- Carries six screwed lids over the equipment channel of a heavy transport vehicle, and takes their screws.
- Datum: the vehicle's centre, x across, y along.
- It lies against the underside of the deck. The deck's lid openings are 480 mm wide, centred at y −3,330, −2,030, −730, 730, 2,150 and 3,370, and 1,140, 1,140, 1,140, 1,460, 1,060 and 1,060 mm long.
- Girders stand at x ±280, end walls at y ±3,973.
- Each lid has eight M5 screws at x ±229. Four lie 40 mm from the ends of its opening, and the other four a third as far from its middle as those.
- A foam seal 16 mm wide lies under each lid's edge.
- Equipment up to 430 mm wide must pass the openings.
- Load: a person on a lid, 1 kN at the edge.
- Wet, oily surroundings; 12 a year.

Loose strips round six openings would mean many pieces to align before 48 screw holes match their lids. One laser-cut S355 sheet, 560 × 7,946 × 8 mm, keeps every hole in place in one piece and fills the channel from girder to girder.

Its openings are 40 mm smaller than the deck's each way, which leaves a 20 mm lip all round. That takes the 16 mm seal and the screws, whose centres are 9 mm from the lip's edge. The clear width of 440 mm still passes the 430 mm equipment.

The 8 mm thickness gives an M5 thread 1.6 diameters. It is also stiff enough: 1 kN at the tip of the lip, spread over 50 mm, bends it with 20 Nm, or 38 MPa. Corners have a 10 mm radius. The holes are drilled and tapped in the flat sheet, and it is painted with the welded frame.

CAD program (build123d, mm):

```python
"""Hatch ledge."""

from build123d import *

def both(*values):
    return sorted({sign * v for v in values for sign in (-1, 1)})


LENGTH = 8000
WALL_T = 12
WALL_INSET = 15
END_Y = LENGTH / 2 - WALL_INSET
HATCH_W = 480
BRIDGE = 160
DECK_END = 100
HATCH_L, LONG_HATCH_L, SHORT_HATCH_L = 1140, 1460, 1060
HATCH_LENGTHS = [HATCH_L] * 3 + [LONG_HATCH_L] + [SHORT_HATCH_L] * 2
HATCH_Y = [DECK_END - LENGTH / 2 + sum(HATCH_LENGTHS[:k]) + k * BRIDGE + length / 2 for k, length in enumerate(HATCH_LENGTHS)]
LEDGE = 20
LEDGE_T = 8
HATCH_SCREW_X, HATCH_SCREW_END = 229, 40
GIRDER_X = 280


def moved(points, x, y):
    return [(x + a, y + b) for a, b in points]


def hatch_screws(length):
    last = length / 2 - HATCH_SCREW_END
    return [(x, y) for x in both(HATCH_SCREW_X) for y in both(last / 3, last)]


LEDGE_TAPS = {5: [at for y, length in zip(HATCH_Y, HATCH_LENGTHS) for at in moved(hatch_screws(length), 0, y)]}
CUT = Mode.SUBTRACT


def circles(by_size):
    """Round holes: {diameter: places}."""
    with BuildSketch() as holes:
        for d, places in by_size.items():
            with Locations(*places):
                Circle(d / 2)
    return holes.sketch


with BuildPart() as ledge:
    with BuildSketch():
        Rectangle(2 * GIRDER_X, 2 * (END_Y - WALL_T))
        for y, length in zip(HATCH_Y, HATCH_LENGTHS):
            with Locations((0, y)):
                RectangleRounded(HATCH_W - 2 * LEDGE, length - 2 * LEDGE, 10, mode=CUT)
        add(circles(LEDGE_TAPS), mode=CUT)
    extrude(amount=LEDGE_T)

result = ledge.part
```
